Please design the lever that four fingers pull to close a pair of grass shears. All positions are from its pivot pin (4.8 mm) with the shears open, x back, y up to the palm.

It turns 19.5° between frame walls 17.2 mm apart at the pin and 21 mm apart 28 mm below it. The frame stops it at x = -1.5 below the pin when open, and at x = -1.8, 20 to 23 mm above the pin, when shut. An acetal cross pin, 12.8 mm across and 18.6 mm long, turns in it at (7, -28); a 5 mm rod enters that pin from the front, ends 8 mm behind its axis and pulls with up to 600 N.

Once it is shut, two lock hooks slide 6 mm toward the pivot along a 45° line from above and behind. Their noses start 26 mm out, their holding faces 3 mm above that line. The hooks stand 5.6 mm apart, evenly about the lever's middle plane, and measure 10 mm over both. The lever must bar them until then.

Gloved fingers measure 85 x 22 mm and pull 200 N, 74 mm behind the pivot. Outdoor use, 100,000 a year.

The fingers put 200 N x 74 mm = 14.8 N m into the neck. Where the web is 33 mm deep and 5.4 mm thick, that is 14,800 / (5.4 x 33² / 6) = 15 MPa. The lever stays wet for days, which takes about half the strength of PA6-GF30, but the 90 MPa or so that is left is ample there, so it is moulded in that.

The finger bar is weaker. Where it leaves the web, 33 mm behind the pivot, it is 18.6 mm wide but only 4.7 mm thick, or 7 mm with its 5.4 mm rib, a section modulus of 71 mm³ at the rib's crest. There 200 N x 41 mm = 8.2 N m gives 8,200 / 71 = 115 MPa, less the part that the loop's thin lower bar takes. That is too much for wet nylon to rely on, so the rib as drawn must be made 5 mm higher from the web to 40 mm behind the pivot. The modulus is then 168 mm³ and the stress at most 8,200 / 168 = 49 MPa. It parts on its middle plane, and the loop's opening flares to both sides, which frees the mould and rounds the bar for the fingers. The opening is 95 mm long and 29 mm high at its middle.

A flat web, 4.2 mm thick and 5.4 mm at its root on the loop, joins loop, hub and eye. It runs on as a rib along the finger bar, which is cored out from the grip side to avoid a thick section. The hub is 16 mm long and fits between the walls.

The eye holds the cross pin on both sides of a 6.5 mm gap, through which the rod enters. For the lock there is a horn, an arc about the pivot with an outer radius of 25.7 mm. It blocks the hooks after 0.35 mm until its end has swung past them, and then rests on them.

CAD program (FreeCAD, mm):

```python
"""Loop lever, drawn open. The pivot pin is at HINGE, (26, 27), not at the origin; z = 0 is the middle plane."""

from math import acos, asin, atan2, cos, degrees, dist, radians, sin, tan

import FreeCAD as App
import Part
from FreeCAD import Vector

DRAFT = 0.6
SLOPE = tan(radians(DRAFT))
EDGE_R = 0.8
SHOULDER_AT = (106, -10.5)
SHOULDER_R = 108
HINGE = (26, 27)
HINGE_D = 5
STROKE = 9
BALL_X = -24.5
LOOP_HALF = 9.3
WEB_T, ROOT_T = 4.2, 5.4
LOOP = [  # round the loop: outside, opening at its waist, opening at its mouth
    ((47, 11), (51, 11), (50, 11)), ((49, 21), (52.8, 19), (52.3, 19.4)), ((57.5, 27.5), (59, 23), (58.9, 23.3)),
    ((70, 30.5), (70, 21.5), (70, 26)), ((92, 32), (92, 18.3), (92, 26)), ((117, 30), (116, 19), (116, 25)),
    ((137, 25.3), (135, 19.5), (136, 22)), ((146, 19), (143, 15.5), (143.8, 16.8)), ((150, 8), (146, 7.5), (147, 7.8)),
    ((146, -3.5), (143, -0.7), (143.8, -1.4)), ((130, -11), (129, -7.1), (129.2, -8.1)), ((106, -15), (106, -11), (106, -12)),
    ((80, -12.3), (81, -8.4), (80.7, -9.4)), ((58.5, -4.5), (60.3, -0.9), (59.8, -1.8)), ((50, 2), (53.2, 4.4), (52.4, 3.8))]
WEB_BACK = [(86, 31.5), (57, 25.5), (51, 21), (49.5, 17), (48.8, 11), (50.5, 4), (55, -1)]
WEB_FRONT = [(38, -1), (28.5, 7), (26, 23), (25, 29), (32.4, 50.5), (40, 50.5), (49, 41.5), (49, 39), (46, 34)]
WEB_THROAT, ROOT_AT = (47, 1.3), (45, 35)
WEB_CREST = [(51.5, 29.3), (58, 29.9), (68, 32)]  # runs on along the finger bar as a rib
EYE_RIB = [(27, 7), (30, 7), (27.5, 23), (24.5, 23)]
GROOVE_X, GROOVE_L, GROOVE_W, GROOVE_FLOOR, GROOVE_R = 100, 80, 12.6, (108, 21.5), 250
CROSS, CROSS_D, EYE_R, FORK_GAP = (33, -1), 13, 8.5, 6.4
HUB_D, HUB_HALF = 11, 8
ROD_D = 5
ROD_TAIL = 8
ROD_L = dist((BALL_X, 0), CROSS)
SLIDE_ANGLE = 135
SLIDE_TRAVEL, TRACK_DEPTH = 6, 1.4
SLOT_HALF = 5.2
POST_X = 2
HOOK_Y = -20.5
HOOK_X = POST_X - SLIDE_TRAVEL
HORN_L, HORN_T, HORN_PLAY = 9, 3.5, (0.35, 0.03)  # play to the hook's nose and to its face


def lever_swing():
    """Degrees that the lever turns while it draws the rod's front end, at BALL_X, straight back through STROKE."""
    ball, crank = (BALL_X + STROKE, 0), dist(HINGE, CROSS)
    reach = dist(HINGE, ball)
    shut = atan2(-HINGE[1], ball[0] - HINGE[0]) + acos((crank**2 + reach**2 - ROD_L**2) / (2 * crank * reach))
    return degrees(shut - atan2(CROSS[1] - HINGE[1], CROSS[0] - HINGE[0]))


def pos(x, y):
    return App.Placement(Vector(x, y, 0), App.Rotation())


def turn(angle):
    return App.Placement(Vector(0, 0, 0), App.Rotation(Vector(0, 0, 1), angle))


SWING = lever_swing()
SLIDE_AT = pos(*SHOULDER_AT) * turn(SLIDE_ANGLE - 90) * pos(0, SHOULDER_R - TRACK_DEPTH)
LEVER_SHUT = pos(*HINGE) * turn(SWING) * pos(*HINGE).inverse()


def polar(centre, radius, angle):
    return centre + Vector(radius * cos(radians(angle)), radius * sin(radians(angle)), 0)


def arc(centre, radius, start, end):
    """Three points of an arc between two angles."""
    return [polar(centre, radius, a) for a in (start, (start + end) / 2, end)]


def outline(*stops):
    """Closed wire through the stops, each a [corner] or the three points of an arc, with lines between them."""
    edges = []
    for stop, following in zip(stops, stops[1:] + stops[:1]):
        if len(stop) == 3:
            edges.append(Part.Arc(*stop).toShape())
        if (following[0] - stop[-1]).Length > 1e-6:
            edges.append(Part.makeLine(stop[-1], following[0]))
    return Part.Wire(edges)


def drafted(lower, upper):
    """Solid between two parallel outlines, with true planes as its straight sides."""
    faces = []
    for face in Part.makeLoft([lower, upper], True, True).Faces:
        surface = face.Surface
        if isinstance(surface, Part.BSplineSurface) and surface.NbUPoles + surface.NbVPoles == 4:
            corners = [v.Point for v in face.OuterWire.OrderedVertexes]
            face = Part.Face(Part.makePolygon(corners + corners[:1]))
        faces.append(face)
    return Part.makeSolid(Part.makeShell(faces))


def ring(start, end, height, move):
    """Closed spline round the loop, through the points that move() finds between two of its outlines."""
    points = []
    for stop in LOOP:
        a, b = Vector(*stop[start]), Vector(*stop[end])
        points.append(a + move(b - a) + Vector(0, 0, height))
    curve = Part.BSplineCurve()
    curve.interpolate(Points=points, PeriodicFlag=True)
    return Part.Wire([curve.toShape()])


def loop_half():
    """The loop above its middle plane: a drafted band with a rounded edge, round an opening that flares."""
    bands = []
    for band in (((LOOP_HALF, 0), (0.9, 0.15)), ((0.9, 0.15), (0.35, 0.3), (0, 0.75))):
        wires = [ring(0, 1, LOOP_HALF - below, lambda v: v.normalize() * inset) for below, inset in band]
        bands.append(Part.makeLoft(wires, True, False, False, 8))
    opening = [
        ring(1, 2, rise * LOOP_HALF, lambda v: v * flare)
        for rise, flare in ((0, 0), (0.4, 0.07), (0.7, 0.2), (0.9, 0.48), (1.01, 1))
    ]
    return bands[0].fuse(bands[1]).cut(Part.makeLoft(opening, True, False, False, 8))


def bar_groove():
    """The finger bar is cored out from the side that faces the grip, round a rib in line with the web."""
    x, floor = GROOVE_FLOOR
    corner_r, lean = 4.5, radians(1.5)
    corner_y = GROOVE_W / 2 - (16 - corner_r) * tan(lean) - corner_r / cos(lean)
    trough = outline(
        arc(Vector(8 - corner_r, -corner_y, 0), corner_r, -88.5, 0),
        arc(Vector(8 - corner_r, corner_y, 0), corner_r, 0, 88.5),
        [Vector(-8, GROOVE_W / 2, 0)],
        [Vector(-8, -GROOVE_W / 2, 0)],
    )
    crest = WEB_T / 2 - 17 * tan(radians(1))
    rib = outline(
        [Vector(8.5, -WEB_T / 2, 0)],
        [Vector(8.5, WEB_T / 2, 0)],
        [Vector(-8.5, crest, 0)],
        [Vector(-8.5, -crest, 0)],
    )
    section = Part.Face(trough).cut(Part.Face(rib))
    # Stand the section up in the YZ plane, on the far side of the axis
    section.Placement = App.Placement(
        Vector(x, floor + 2 * GROOVE_R - 8, 0), App.Rotation(Vector(1, 1, 1), 120)
    )
    groove = section.revolve(Vector(x, floor + GROOVE_R, 0), Vector(0, 0, 1), 360)

    slots = []
    half = (GROOVE_L - GROOVE_W - 1) / 2
    for depth in (0, 20):
        radius = (GROOVE_W + 1) / 2 + depth * tan(radians(2))
        slots.append(
            outline(
                arc(Vector(half, 0, -depth), radius, -90, 90),
                arc(Vector(-half, 0, -depth), radius, 90, 270),
            )
        )
    ends = Part.makeLoft(slots, True, True)
    ends.Placement = App.Placement(Vector(GROOVE_X, floor - 1, 0), App.Rotation(Vector(1, 0, 0), 90))
    return groove.common(ends)


def fork_room():
    """The gap in the eye through which the rod enters, and the slot that guides its tail."""
    seat = arc(Vector(*CROSS, -LOOP_HALF), CROSS_D / 2 + 0.1, -55, -55 + 143)
    gap = outline(
        seat,
        [polar(seat[2], 60, 178)],
        [Vector(-30, -12, -LOOP_HALF)],
        [Vector(seat[0].x, -11, -LOOP_HALF)],
    )
    gap = Part.Face(gap).extrude(Vector(0, 0, 2 * LOOP_HALF))
    # The gap's cheeks are drafted
    back, front = [
        (x, FORK_GAP / 2 + 0.05 - SLOPE * (x - CROSS[0] - CROSS_D / 2)) for x in (-40, 50)
    ]
    cheeks = outline(
        [Vector(back[0], -30, -back[1])],
        [Vector(front[0], -30, -front[1])],
        [Vector(front[0], -30, front[1])],
        [Vector(back[0], -30, back[1])],
    )
    cheeks = Part.Face(cheeks).extrude(Vector(0, 60, 0))

    x, y = CROSS[0] + ROD_TAIL + 3, CROSS[1] + 3 - 12 / 2
    rects = []
    for depth in (0, 12):
        flare = depth * tan(radians(1))
        half_y, half_z = 12 / 2 + flare, (ROD_D + 0.6) / 2 + flare
        rects.append(
            outline(
                [Vector(x - depth, y - half_y, -half_z)],
                [Vector(x - depth, y + half_y, -half_z)],
                [Vector(x - depth, y + half_y, half_z)],
                [Vector(x - depth, y - half_y, half_z)],
            )
        )
    tail = Part.makeLoft(rects, True, True)
    return gap.common(cheeks).fuse(tail)


def horn():
    """An arc about the pivot pin: it bars the lock hooks until the lever is shut, and then rests on them with its end."""
    hinge = SLIDE_AT.inverse().multVec(Vector(*HINGE, 0))
    radius = HOOK_X - hinge.x - HORN_PLAY[0]
    corner_r = 0.5
    low = HOOK_Y + HORN_PLAY[1] - hinge.y + corner_r
    high = low + HORN_L - 2 * corner_r
    # The centres of the rounded corners, as distances and angles from the pivot pin
    outer, inner = radius - corner_r, radius - HORN_T + corner_r
    outer_low, outer_high = degrees(asin(low / outer)), degrees(asin(high / outer))
    inner_low, inner_high = degrees(asin(low / inner)), degrees(asin(high / inner))
    wires = []
    for z in (0, SLOT_HALF + 0.5):
        inset = z * tan(radians(1))
        pin = Vector(hinge.x, hinge.y, z)
        r = corner_r - inset
        wires.append(
            outline(
                arc(polar(pin, outer, outer_low), r, -90, outer_low),
                arc(pin, radius - inset, outer_low, outer_high),
                arc(polar(pin, outer, outer_high), r, outer_high, 90),
                arc(polar(pin, inner, inner_high), r, 90, 180 + inner_high),
                arc(pin, radius - HORN_T + inset, inner_high, inner_low),
                arc(polar(pin, inner, inner_low), r, 180 + inner_low, 270),
            )
        )
    solid = drafted(*wires)
    solid.Placement = LEVER_SHUT.inverse() * SLIDE_AT
    return solid


def eye():
    """Upper half of the eye; the draft makes it widest at its middle plane."""
    wires = []
    for z in (0, LOOP_HALF):
        flare = (LOOP_HALF - z) * SLOPE
        corners = []
        for side_x, side_y, radius, start in (
            (-1, -1, EDGE_R, 180),
            (1, -1, EYE_R + 0.2, 270),
            (1, 1, EYE_R - 1, 0),
            (-1, 1, 4, 90),
        ):
            centre = Vector(
                CROSS[0] + side_x * (EYE_R - radius),
                CROSS[1] + 1.8 / 2 + side_y * (EYE_R + 1.8 / 2 - radius),
                z,
            )
            corners.append(arc(centre, radius + flare, start, start + 90))
        wires.append(outline(*corners))
    return drafted(*wires)


def eye_rib():
    """Upper half of the rib between the eye and the hub."""
    corners = [Vector(*p) for p in EYE_RIB]
    wires = []
    for z in (0, HUB_HALF - 1):
        inset = z * tan(radians(1))
        stops = []
        for before, corner, after in zip(corners[-1:] + corners[:-1], corners, corners[1:] + corners[:1]):
            a, b = (before - corner).normalize(), (after - corner).normalize()
            stops.append([corner + (a + b) * (inset / a.cross(b).Length) + Vector(0, 0, z)])
        wires.append(outline(*stops))
    return drafted(*wires)


# Web from the loop to the hub and the lock horn, thicker at its root
back = [Vector(*p) for p in WEB_BACK]
front = [Vector(*p) for p in WEB_FRONT]
crest = Part.BSplineCurve()
crest.interpolate([front[-1]] + [Vector(*p) for p in WEB_CREST] + [back[0]])
web = Part.Face(
    Part.Wire(
        Part.makePolygon(back).Edges
        + [Part.Arc(back[-1], Vector(*WEB_THROAT), front[0]).toShape()]
        + Part.makePolygon(front).Edges
        + [crest.toShape()]
    )
)
web_plate = web.extrude(Vector(0, 0, WEB_T / 2))
root = web.translated(Vector(0, 0, WEB_T / 2)).extrude(Vector(0, 0, (ROOT_T - WEB_T) / 2))
root = root.common(Part.makeBox(20, 40, ROOT_T, Vector(ROOT_AT[0], ROOT_AT[1] - 40, 0)))
hub = Part.makeCone(HUB_D / 2, HUB_D / 2 - HUB_HALF * tan(radians(1)), HUB_HALF, Vector(*HINGE, 0))

# Eye for the cross pin, ribbed to the hub; its toe meets the frame when the shears are open
part = loop_half().multiFuse([web_plate, root, hub, horn(), eye(), eye_rib()])
part = part.cut(Part.makeCone(CROSS_D / 2, CROSS_D / 2 + 10 * SLOPE, 10, Vector(*CROSS, FORK_GAP / 2)))
part = part.fuse(part.mirror(Vector(0, 0, 0), Vector(0, 0, 1)))
part = part.cut(Part.makeCylinder(HINGE_D / 2, 2 * LOOP_HALF, Vector(*HINGE, -LOOP_HALF)))

result = part.cut(fork_room()).cut(bar_groove()).removeSplitter()
Part.show(result)
```
